We need a mounting for the hand pump on the side of a welded press frame, 2,000 a year.

The frame offers the edges of two flat steel uprights. Each edge is 6 mm wide, and they measure 100 mm over their outer faces. The pump's foot is 100 mm wide and 67 mm high. Measure from the middle of its top edge: one bolt is 39 mm to the front and 13 mm down, the other 39 mm to the back and 57 mm down. The bolts are M8x16, put in from outside through a 1.6 mm washer and 6.5 mm of foot.

Pumping at full load pushes the handle with about 370 N, some 360 mm above the foot's top edge, towards the frame. Nothing may stick out behind into the working space. It is an indoor workshop.

370 N at 360 mm is a moment of about 133 Nm. It presses the foot's top edge on and pulls at the low bolt, 57 mm below: about 2.3 kN if the foot takes it all.

A flat S355 plate, laser-cut, tapped and welded across both uprights, does this. It is 100 mm wide, flush with the uprights' outer faces, and 70 mm high, so the whole foot is backed. The axis of each bolt lies 5 mm from an upright's inner face, so the pull reaches the upright without bending the plate much.

The bolts reach 16 - 1.6 - 6.5 = 7.9 mm past the foot. At 8 mm thick, the plate uses all of that as thread and no bolt end shows behind. Tapping it also does away with nuts behind it.

CAD program (CadQuery, mm):

```python
"""Pump plate, drawn lying on the face that meets the uprights: x runs to the back, y up and z out to the pump, from the middle of its lower edge.

PUMP_BOLTS is measured from the middle of the foot's top edge instead, with y to the back and z up.
"""

import cadquery as cq

M8 = (8, 1.25)
FRAME_D = 100
END_T = 8
PUMP_PLATE_H, PUMP_PLATE_Z = 70, 222
PUMP_Z = 292
FLANGE_H = 67
PUMP_BOLTS = [(-39, -13), (39, 10 - FLANGE_H)]  # y, z: one high and one low, to take the lever's moment both ways

result = (
    cq.Workplane("XY")
    .box(FRAME_D, PUMP_PLATE_H, END_T, centered=(True, False, False))
    .pushPoints([(y, PUMP_Z + z - PUMP_PLATE_Z) for y, z in PUMP_BOLTS])  # tapped
    .circle(M8[0] / 2)
    .cutThruAll()
)
```
